Each rod end of a robot's levelling linkage runs on two taper roller bearings, 30 × 55 × 17 mm, back to back on a 30 mm pin. Their inner rings face each other across a gap of nominally 6 mm, which varies from pair to pair. This part fills the gap and sets the preload: when an M30 × 1.5 nut is drawn to 100 N m, the rings must stand 0.03 mm closer than their measured gap without play. Anything wider than 35 mm against the rings touches the roller cages. With four on a robot, 1,200 are needed a year.

What matters is length, to about 0.01 mm, and that it doesn't change when the nut is tightened. So it is a plain solid ring, turned from C45 bar, with both faces ground to the measured gap less 0.03 mm.

The nut pulls with about 100 / (0.2 × 0.03) = 17 kN. I use the full 35 mm that the cages allow and a 30.1 mm bore that slides on the pin. After 0.3 mm chamfers the end faces keep 189 mm², which makes 88 MPa, far below what C45 bears. The ring shortens by only 0.002 mm under that load. The chamfers are small on purpose, since larger ones would eat into a face not 2.5 mm wide. It stays bare: a coating would spoil the ground length, and it lives in grease.

The model, in build123d:

```python
"""Rod spacer."""

import math
from dataclasses import dataclass, field
from build123d import *

@dataclass(frozen=True)
class Pivot:
    """Two taper roller bearings back to back, with their seal, cap, and the self-locking nut that clamps the cones on a spacer."""
    bearing: str
    bore: int
    outside: int
    width: int
    cup_w: int
    abutment: int  # the largest ring on a cone's small face that clears the cage, DIN 5418
    shank: int  # the shaft under the seal
    seal_w: int
    nut: tuple  # with a nylon insert: name, outside, width
    well: int  # the bore round the nut, which lets its socket in
    cap: tuple  # outside, screw, circle, count


ROD_PIVOT = Pivot("32006", 30, 55, 17, 13, 35, 40, 7, ("GUK 30", 47, 10.7), 58, (82, 5, 68, 6))


def machine(features):
    """Cuts the features from the part being built."""
    for feature in features:
        add(feature.solids(), mode=Mode.SUBTRACT, clean=False)


ROD_Y = (100, 160)  # the eyes of both rods
EYE_SEATS = (29, 25)  # depth on the cap's side and on the seal's
EDGE, SPACER_EDGE = 0.8, 0.3
CENTRE_HOLE = 3.5  # deep, 60 degrees


@dataclass
class Round:
    """A piece about Z. steps: (d, from, to), rising in z; bores: the same for its hollows; reliefs: grooves beside threads;
    run_outs: grooves in a bore; leads, radii: the corners (d, z) that have a long chamfer (across, along), or are rounded."""
    steps: list
    bores: tuple = ()
    reliefs: tuple = ()
    holes: tuple = ()
    centre: int = 0  # the end (1 or -1) that has a centre hole
    run_outs: tuple = ()
    leads: dict = field(default_factory=dict)
    radii: dict = field(default_factory=dict)

    def contour(self, steps, sign):
        """Points (r, z) along the steps, with a chamfer on each corner that stands out."""
        points = []
        for k, (d, z0, z1) in enumerate(steps):
            for z, way, other in ((z0, 1, k - 1), (z1, -1, k + 1)):
                joined = 0 <= other < len(steps) and z in steps[other][1:]
                drop = sign * (d - steps[other][0]) / 2 if joined else 9
                edge = min(EDGE, drop / 2, (z1 - z0) / 3) if drop > 0.5 and (d, z) not in self.radii else 0
                across, along = self.leads.get((d, z), (edge, edge))
                points += [(d / 2 - sign * across, z), (d / 2, z + way * along)][::way] if along else [(d / 2, z)]
        return points

    @property
    def ends(self):
        return self.steps[0][1], self.steps[-1][2]

    def hollows(self):
        """The contour of each run of bores; a blind one ends square."""
        runs = []
        for bore in self.bores:
            runs.append(runs.pop() + [bore] if runs and runs[-1][-1][2] == bore[1] else [bore])
        for run in runs:
            points = self.contour(run, -1)
            points = points if run[0][1] == self.ends[0] else [(run[0][0] / 2, run[0][1])] + points[2:]
            yield points if run[-1][2] == self.ends[1] else points[:-2] + [(run[-1][0] / 2, run[-1][2])]


def lathed(piece, *cuts):
    with BuildPart() as part:
        with BuildSketch(Plane.XZ) as section:
            Polygon((0, piece.ends[0]), *piece.contour(piece.steps, 1), (0, piece.ends[1]), align=None)
            for points in piece.hollows():
                Polygon((0, points[0][1]), *points, (0, points[-1][1]), align=None, mode=Mode.SUBTRACT)
            for d, z0, z1 in piece.reliefs:
                with Locations((d / 2, z0)):
                    Rectangle(5, z1 - z0, align=Align.MIN, mode=Mode.SUBTRACT)
            for d, z0, z1 in piece.run_outs:
                with Locations((0, z0)):
                    Rectangle(d / 2, z1 - z0, align=Align.MIN, mode=Mode.SUBTRACT)
            for (d, z), radius in piece.radii.items():
                fillet(section.vertices().sort_by_distance((d / 2, z, 0))[0], radius)
            if piece.centre:
                end = piece.ends[piece.centre > 0]
                Polygon((0, end), (CENTRE_HOLE * math.tan(math.radians(30)), end), (0, end - piece.centre * CENTRE_HOLE), align=None,
                        mode=Mode.SUBTRACT)
        revolve(axis=Axis.Z)
        machine(piece.holes)
        for cut in cuts:
            add(cut, mode=Mode.SUBTRACT)
    return part.part


def spacer(pivot, length, collar=0):
    """Between the two cones. It is ground to their measured gap less 0.03, which is their preload; a collar keeps it near the axis on the bench."""
    end, bore = pivot.abutment, pivot.bore + 0.1
    steps = [(end, 0, 4), (collar, 4, length - 4), (end, length - 4, length)] if collar else [(end, 0, length)]
    return Round(steps, bores=[(bore, 0, length)], leads={(d, z): (SPACER_EDGE,) * 2 for d in (end, bore) for z in (0, length)})


ROD_LAND = ROD_Y[1] - ROD_Y[0] - sum(EYE_SEATS)
ROD_SPACER = spacer(ROD_PIVOT, ROD_LAND)

result = lathed(ROD_SPACER)
```
